Please design the cover for the service opening in the back of the robot's skirt, through which a technician reaches fuses, plugs and boards.

The opening is 200 mm wide and 190 mm high, seen from behind, with its middle 400 mm above the floor. The skirt flares there: on the centre line its surface lies 142 mm behind the robot's axis at the top of the opening and 259 mm at the bottom, and it is also curved from side to side. Four M4 threads stand behind the skirt, 110 mm to each side of the centre line and 65 mm above and below the middle.

It sees knees, bags and a daily damp cloth, and comes off a few times a year. Make it for 200 robots a year.

A flat plate would gape on a surface that curves both ways, so the hatch is formed in ABS to the skirt's own curve and lies on it from outside.

Between those two points the opening measures 223 mm along the slope. A hatch 240 mm wide and 256 mm long laps it by 20 mm at the sides and about 16 mm at top and bottom, so the cut edge is hidden and a wet cloth does not meet an open joint. The wall is 2 mm, which keeps the step on the skirt small. Corners are 15 mm.

The four screw holes fall in the side laps, 10 mm from the opening and 10 mm from the hatch's edge. They are 5 mm for M4 and drilled square to the surface in a jig. It is painted like the skirt.

CAD program (CadQuery, mm):

```python
"""Rear hatch. Its origin is the middle of the straight line between the opening's top and bottom edges on the centre line,
400 above the floor and 200 behind the robot's axis. Seen from behind, X goes right and Y up along that line; Z goes outward."""

import math
import cadquery as cq

FORMED, SHELL_HOLE = 0.12, 5  # play left at the face of each formed ABS shell, here hatch and skirt; hole for M4 in such a shell
SKIRT_ROWS = [(198, -315, 315, 315, 2, 2), (230, -306, 304, 307, 2, 2), (270, -284, 280, 286, 2.05, 2.05), (320, -248, 246, 255, 2.3, 2.3), (390, -199, 207, 222, 3.1, 2.9),
              (460, -159, 183, 198, 4.8, 4), (540, -126, 171, 179, 8, 8), (726, -94, 167, 165, 8, 12)]
HATCH_Z = 400
HATCH_H = 190
HATCH_SCREWS = (220, 130)
HATCH_COVER = (240, 256)
SERVICE_T = 2


def polar(r, degrees):
    return r * math.cos(math.radians(degrees)), r * math.sin(math.radians(degrees))


def grid(w, h, x=0, y=0):
    return [(x + a * w / 2, y + b * h / 2) for a in (-1, 1) for b in (-1, 1)]


def skirt_row(z):
    """The row at any height, on curves through the given rows that never overshoot; between the last two it is straight."""
    rows = SKIRT_ROWS
    rates = [[(v - u) / (b[0] - a[0]) for u, v in zip(a, b)] for a, b in zip(rows, rows[1:])]
    slopes = [[1, 0.1, -0.1, -0.1, 0, 0], *([2 * p * q / (p + q) if p * q > 0 else 0 for p, q in zip(a, b)] for a, b in zip(rates, rates[1:-1])), rates[-1], rates[-1]]
    k = max([0] + [i for i, row in enumerate(rows[:-1]) if row[0] <= z])
    h = rows[k + 1][0] - rows[k][0]
    t = (z - rows[k][0]) / h
    if t < 0:
        return [a + t * h * p for a, p in zip(rows[0], slopes[0])]
    return [(1 + 2 * t) * (1 - t) ** 2 * a + t * (1 - t) ** 2 * h * p + t * t * (3 - 2 * t) * b + t * t * (t - 1) * h * q for a, b, p, q in zip(rows[k], rows[k + 1], slopes[k], slopes[k + 1])]


def skirt_point(z, degrees):
    _, rear, front, half, full_front, full_rear = skirt_row(z)
    c, s = polar(1, degrees)
    n = full_front if c > 0 else full_rear
    r = (abs(c) ** n + abs(s) ** n) ** (-1 / n)
    return cq.Vector((rear + front) / 2 + (front - rear) / 2 * r * c, half * r * s, z)


def skirt_normal(z, degrees):
    return (skirt_point(z, degrees + 0.5) - skirt_point(z, degrees - 0.5)).cross(skirt_point(z + 2, degrees) - skirt_point(z - 2, degrees)).normalized()


def on_skirt_back(y, z):
    """The plane that touches the skirt's back at this place."""
    _, _, _, half, _, full = skirt_row(z)
    degrees = math.degrees(math.atan2(y / half, -(1 - abs(y / half) ** full) ** (1 / full)))
    return cq.Plane(origin=skirt_point(z, degrees), normal=skirt_normal(z, degrees))


HATCH_ENDS = [skirt_point(HATCH_Z + s * HATCH_H / 2, 180) for s in (-1, 1)]
HATCH = cq.Plane(
    origin=(HATCH_ENDS[0] + HATCH_ENDS[1]) * 0.5,
    xDir=cq.Vector(0, -1, 0),
    normal=cq.Vector(0, -1, 0).cross(HATCH_ENDS[1] - HATCH_ENDS[0]),
)


def lifted(seat, lift):
    """The point this far above a seat, in the hatch's frame."""
    return HATCH.toLocalCoords(seat.origin + seat.zDir * lift)


def hatch_body(lift):
    """A patch of the skirt's back, lifted off it by this much, in the hatch's frame."""
    sections, half = [], HATCH_COVER[0] / 2 + 15
    for z in range(HATCH_Z - 150, HATCH_Z + 141, 10):
        sections.append([lifted(on_skirt_back(half * k / 6, z), lift) for k in range(-6, 7)])
    face = cq.Face.makeSplineApprox(sections, tol=0.02)
    return cq.Workplane(obj=cq.Solid.extrudeLinear(face, cq.Vector(0, 0, -90)))


def hatch_seats():
    return [on_skirt_back(y, z) for y, z in grid(*HATCH_SCREWS, 0, HATCH_Z)]


outer, inner = hatch_body(2 * FORMED + SERVICE_T), hatch_body(2 * FORMED)
hatch = (
    cq.Workplane("XY")
    .workplane(offset=-60)
    .rect(*HATCH_COVER)
    .extrude(80)
    .edges("|Z")
    .fillet(15)
    .intersect(outer)
    .cut(inner)
)
for seat in hatch_seats():
    centre = lifted(seat, 0)
    plane = cq.Plane(origin=centre, normal=lifted(seat, 1) - centre)
    hatch = hatch.cut(cq.Workplane(plane).circle(SHELL_HOLE / 2).extrude(5, both=True))

result = hatch
```
